Between the motor's bell and a wooden propeller we need a piece that holds the propeller square, 20 mm above the bell. Datum: the bell's hub face, 26 mm across.

A 5.98 mm shaft runs through the middle and on through the propeller, where an M6 nut clamps the stack. The shaft has a flat, 2.5 mm from its axis and 7 mm long, centred 9 mm above the datum. The bell has two M3 threads, each 9 mm from the axis, on a line at right angles to the direction the flat faces. Long screws reach them from above the propeller.

With the propeller off, the adapter must still stay on the shaft and hold the bell down. Torque is 0.8 N m at most and lift about 30 N, at up to 5,100 rpm, outdoors. The yearly need is 320.

It spins at 5,100 rpm, so it should be round, true and light. I turn it from 6061-T6 bar, 26 mm across to match the bell's hub and 20 mm high. The bore is reamed to 6.05 mm, a close slide on the shaft, which also centres the propeller.

The two long M3 screws pass through 3.4 mm holes and take the torque straight to the bell: 0.8 / (2 × 0.009) = 44 N each. The shaft does not have to drive the propeller.

One radial M3 thread, 9 mm up, takes a grub screw onto the flat. It keeps adapter and bell on the shaft while the propeller is off.

Four 6 mm holes through the full height take out weight. They sit at 45° to the screws and leave 1.5 mm to the outside and about 2.5 mm to the bore. The end edges are chamfered 0.4 mm.

The part in CadQuery (millimetres):

```python
"""Propeller adapter. The bell's hub face, on which it stands, lies at z = 23."""

import math
import cadquery as cq

ARM_ANGLES = (225, 315, 135, 45)  # of the four lightening holes, from the line through the two screws
CLEAR = {2.5: 2.9, 3: 3.4, 4: 4.5}
LEAD_IN = 0.4
BELL_HUB_TOP = 23
ADAPTER_D, ADAPTER_TOP, GRUB_AT = 26, 43, 32
DRIVE_SCREW_RADIUS = 9


def polar(radius, degrees):
    angle = math.radians(degrees)
    return radius * math.cos(angle), radius * math.sin(angle)


DRIVE_SCREW_SPOTS = [(s * DRIVE_SCREW_RADIUS, 0) for s in (-1, 1)]
ADAPTER_BORE, ADAPTER_LIGHTENING = 6.05, 6
LIGHTENING_SPOTS = [polar(8.5, angle) for angle in ARM_ANGLES]


def make_propeller_adapter():
    grub_hole = (
        cq.Workplane("XZ", origin=(0, 0, GRUB_AT))
        .circle(3 / 2)
        .extrude(-ADAPTER_D)
    )
    return (
        cq.Workplane("XY", origin=(0, 0, BELL_HUB_TOP))
        .circle(ADAPTER_D / 2)
        .extrude(ADAPTER_TOP - BELL_HUB_TOP)
        .faces("<Z or >Z")
        .edges()
        .chamfer(LEAD_IN)
        .faces(">Z")
        .workplane(origin=(0, 0, ADAPTER_TOP))
        .hole(ADAPTER_BORE)
        .pushPoints(DRIVE_SCREW_SPOTS)
        .hole(CLEAR[3])
        .pushPoints(LIGHTENING_SPOTS)
        .hole(ADAPTER_LIGHTENING)
        .cut(grub_hole)
    )


result = make_propeller_adapter()
```
